A tiler pushes, lifts and presses a tile cutter's lever by this grip, with up to 300 N across it and often with wet or dusty hands. The lever ends in a round aluminium bar, 21 mm in diameter, powder coated, with recesses in its sides and a square-cut end. More than 150 mm of the bar is free, and nothing else limits the room. The grip must stay on without a screw and keep the hand off the bar's end. The need is 8,000 a year.

Rubber gives hold on a wet hand and can clamp itself to the bar, so this is one rubber moulding without a fastener.

The bore is 20.2 mm for a 21 mm bar: the stretch of 0.8 mm holds it. The bore widens to 21.8 mm at the mouth, so the grip starts over the bar easily. It is 112 mm deep and ends in a closed 6 mm cap that covers the bar's edge.

Outside, it is 35 mm in diameter and 118 mm long, room for a gloved hand. A 40 mm collar at the inner end stops the hand from sliding up the lever, and a slight bead at the outer end marks the edge. The wall under the hand is 7.4 mm.

It is pressed in a mould that parts along its length, round a core that is drawn out first; collar and bead therefore don't hinder its release.

The part in FreeCAD (millimetres):

```python
"""Grip."""

import math

import FreeCAD as App
import Part
from FreeCAD import Vector

GRIP_L = 118
GRIP_D = 35
GRIP_COLLAR = 40
GRIP_COLLAR_L = 11
GRIP_BORE = 20.2


def outline(corners):
    """A face through corners (x, z), or (x, z, radius) where they are round."""
    points = [Vector(c[0], 0, c[1]) for c in corners]
    starts, ends, arcs = [], [], []
    for i, corner in enumerate(corners):
        point = points[i]
        if len(corner) == 2:
            starts.append(point)
            ends.append(point)
            arcs.append(None)
            continue
        radius = corner[2]
        back = (points[i - 1] - point).normalize()
        ahead = (points[(i + 1) % len(points)] - point).normalize()
        inward = (back + ahead).normalize()
        half = back.getAngle(ahead) / 2
        start = point + back * (radius / math.tan(half))
        end = point + ahead * (radius / math.tan(half))
        middle = point + inward * (radius / math.sin(half) - radius)
        starts.append(start)
        ends.append(end)
        arcs.append(Part.Arc(start, middle, end).toShape())

    edges = []
    for i, arc in enumerate(arcs):
        if arc:
            edges.append(arc)
        edges.append(Part.LineSegment(ends[i], starts[(i + 1) % len(starts)]).toShape())
    return Part.Face(Part.Wire(edges))


r, collar = GRIP_D / 2, GRIP_COLLAR / 2
profile = outline([(GRIP_BORE / 2, 2), (GRIP_BORE / 2 + 0.8, 0), (collar, 0, 4), (collar, GRIP_COLLAR_L - 3, 3), (r, GRIP_COLLAR_L, 2), (r, GRIP_L - 4),
                   (r + 0.5, GRIP_L - 3.5), (r + 0.5, GRIP_L, 2.5), (0, GRIP_L), (0, GRIP_L - 6), (GRIP_BORE / 2, GRIP_L - 6, 2)])
grip = profile.revolve(Vector(0, 0, 0), Vector(0, 0, 1), 360)

result = grip
Part.show(result)
```
